The moving half of a linear motor needs a body. Datum: carriage centre at track-top level; x across, y along, z up, in mm.

- Core stack: 34.2 x 47.4 x 12, poles at z 0.045, ground after potting; pulled down with 540 N. Coil ends reach x ±20. It must sit square, and resin is poured from above.
- Side blocks: faces at x ±25.2; ledges reach in to x ±23.2, with foil tops at z 4.5. Their 6-32 screws sit at y ±26.3, z 15.3.
- Rollers, 13 diameter, axes at y ±32, z 6.5; with screw heads they reach in to x ±17.5.
- Top plate at z 21.6: 6-32 screws at x ±12.7, y ±26.65.
- Rubber stops strike the end faces, y ±30.15, below z 5.
- A 4.8 motor lead, in a rubber grommet for a 6 mm hole that keeps the resin in, and an M3 earth stud pass through the near wall.

300 a year, indoors.

The body must locate the stack, pass 540 N to two ledges and leave room for rollers at its corners. It is milled from a 6061-T6 block in five set-ups and black anodised; aluminium also carries the coils' heat away. Anodising insulates, and in a coated thread the stud wouldn't surely earth the body. So its M3 thread is plugged during anodising and stays bare, and the stud bears on metal.

The stack enters from below until its ends meet the pocket's roof. The 43 x 45 mm window above is shorter than the stack, so 1.2 mm of roof remains at each end. Two ribs guide the stack with 0.25 mm play at each side. M3 screws through the near wall press it square against the far wall.

The pull draws the stack away from the roof, so the resin must hold it and carry the 540 N into the body. From there the pull goes through metal: full-length rebates at z 4.5 rest on the foils. Notches of 7.2 mm radius and 8 mm depth clear the rollers. The underside is at z 0.35, about 0.3 mm behind the poles, and grinding them leaves it untouched.

The model, in build123d:

```python
"""Forcer housing."""

from build123d import *

M3 = (3, 0.5, 2.5, 3.4)
UNC6 = (3.5, 0.794, 2.7, 3.8)  # 6-32 UNC
EDGE = 0.4  # chamfer on milled edges
LEAD_IN = 0.3
PITCH = 1.016
GAP = 0.045  # air gap
FORCER_L, FORCER_W, FORCER_H = 60.3, 50.4, 21.6
FORCER_LOW = 0.35  # the housing stands back from the poles, so that grinding them leaves it untouched
WINDOW_L, WINDOW_W, WINDOW_R = 45, 43, 4.2  # the resin is poured in here
TOP_HOLES = (25.4, 53.3)  # 6-32, across and along
TOP_TAP = 6.5
NOTCH_R, NOTCH_DEEP = 7.2, 8  # room for a support roller
LEAD_X, LEAD_Z, LEAD_HOLE = 6.8, 16, 6
CLAMP_X = 14.6
CLAMP_Z = 8.9
EARTH_AT = (-7.9, 15.3)  # earth stud; its thread is plugged during anodising, to stay bare
POLE_TEETH = 5
POLE_TIP = 0.38
POLE_L = (POLE_TEETH - 1) * PITCH + POLE_TIP
POLE_STEP = 6.5 * PITCH  # one pole of a core meets teeth where the other meets grooves
CORE_STEP = 12 * PITCH  # the two cores of a phase are in step
PHASE_STEP = 23.75 * PITCH  # phase B is a quarter pitch off: 0.254 mm a full step
SHEET, VARNISH, SHEETS = 0.35, 0.01, 95  # the strip's bonding varnish is baked to make one stack of them
CORE_L, CORE_H = POLE_STEP + POLE_L, 12
STACK_L, STACK_W, STACK_TOP = round(PHASE_STEP + CORE_STEP + CORE_L, 1), SHEETS * (SHEET + VARNISH) - VARNISH, GAP + CORE_H
STACK_PLAY, RIB_PLAY, RIB_W, RIB_SHORT = 0.15, 0.25, 4, 0.2  # the stack goes in from below, between two ribs, up to the pocket's roof
BLOCK_IN = FORCER_W / 2
SIDE_Y = 26.3
SIDE_Z = 15.3
SIDE_TAP = 6.5
LEDGE_W = 2
LEDGE_TOP = 4.4
LEDGE_PLAY = 0.2
GAP_SHIM = 0.1  # on each ledge, in steps of 0.005; it sets the air gap, which is gauged on the platen, with the rollers under the magnets' pull
REBATE_X, REBATE_Z = BLOCK_IN - LEDGE_W - LEDGE_PLAY, LEDGE_TOP + GAP_SHIM
ROLLER_D = 13
SUPPORT_Y = 32
SUPPORT_Z = ROLLER_D / 2
HIGH = (Align.CENTER, Align.CENTER, Align.MAX)


def drill_depth(thread, depth):
    return depth + 2 * thread[1]


def blind_thread(thread, depth):
    Hole(thread[0] / 2, depth)
    Hole(thread[2] / 2, drill_depth(thread, depth))


def lead_in_hole(diameter, depth=None, lead_in=LEAD_IN):
    CounterSinkHole(diameter / 2, diameter / 2 + lead_in, depth, 90)


TOP_AT = [(sx * TOP_HOLES[0] / 2, sy * TOP_HOLES[1] / 2) for sy in (-1, 1) for sx in (-1, 1)]
CLAMP_AT = [(-CLAMP_X, CLAMP_Z), (CLAMP_X, CLAMP_Z)]
POCKETS = [(WINDOW_W / 2, -STACK_L / 2 - STACK_PLAY, -RIB_W / 2), (WINDOW_W / 2, RIB_W / 2, STACK_L / 2), (STACK_W / 2 + RIB_PLAY, -2 * WINDOW_R, 2 * WINDOW_R)]


def motor_room():
    """The stack's pocket from below, and the window from above."""
    with BuildPart() as room:
        with BuildSketch(Plane.XY.offset(GAP)):
            for half, start, end in POCKETS:
                with Locations((0, (start + end) / 2)):
                    RectangleRounded(2 * half, end - start, WINDOW_R)
        extrude(amount=CORE_H)
        with BuildSketch(Plane.XY.offset(FORCER_H)):
            RectangleRounded(WINDOW_W, WINDOW_L, WINDOW_R)
        extrude(amount=STACK_TOP - RIB_SHORT - FORCER_H)
    return room.part


LEAD_PLACE = Location((LEAD_X, -FORCER_L / 2, LEAD_Z), (90, 0, 0))

room = motor_room()
with BuildPart() as housing:
    with BuildSketch(Plane.XY.offset(FORCER_LOW)):
        Rectangle(FORCER_W, FORCER_L)
    extrude(amount=FORCER_H - FORCER_LOW)
    chamfer(housing.faces().sort_by(Axis.Z)[-1].edges(), EDGE)
    add(room, mode=Mode.SUBTRACT)
    for side in (-1, 1):
        with BuildSketch(Plane.YZ.offset(side * BLOCK_IN)):
            with GridLocations(2 * SUPPORT_Y, 1, 2, 1):
                SlotCenterToCenter(2 * SUPPORT_Z, 2 * NOTCH_R, rotation=90)
        extrude(amount=-side * NOTCH_DEEP, mode=Mode.SUBTRACT)
        with Locations((side * BLOCK_IN, 0, REBATE_Z)):
            Box(2 * (BLOCK_IN - REBATE_X), FORCER_L, REBATE_Z, align=HIGH, mode=Mode.SUBTRACT)
        with Locations([Location((side * BLOCK_IN, y, SIDE_Z), (0, side * 90, 0)) for y in (-SIDE_Y, SIDE_Y)]):
            blind_thread(UNC6, SIDE_TAP)
    with Locations([(x, y, FORCER_H) for x, y in TOP_AT]):
        blind_thread(UNC6, TOP_TAP)
    wall = (FORCER_L - WINDOW_L) / 2
    with Locations([Location((x, -FORCER_L / 2, z), (90, 0, 0)) for x, z in (*CLAMP_AT, EARTH_AT)]):
        Hole(M3[0] / 2, wall + 1)
    with Locations(LEAD_PLACE):
        lead_in_hole(LEAD_HOLE, wall + 1)

result = housing.part
```
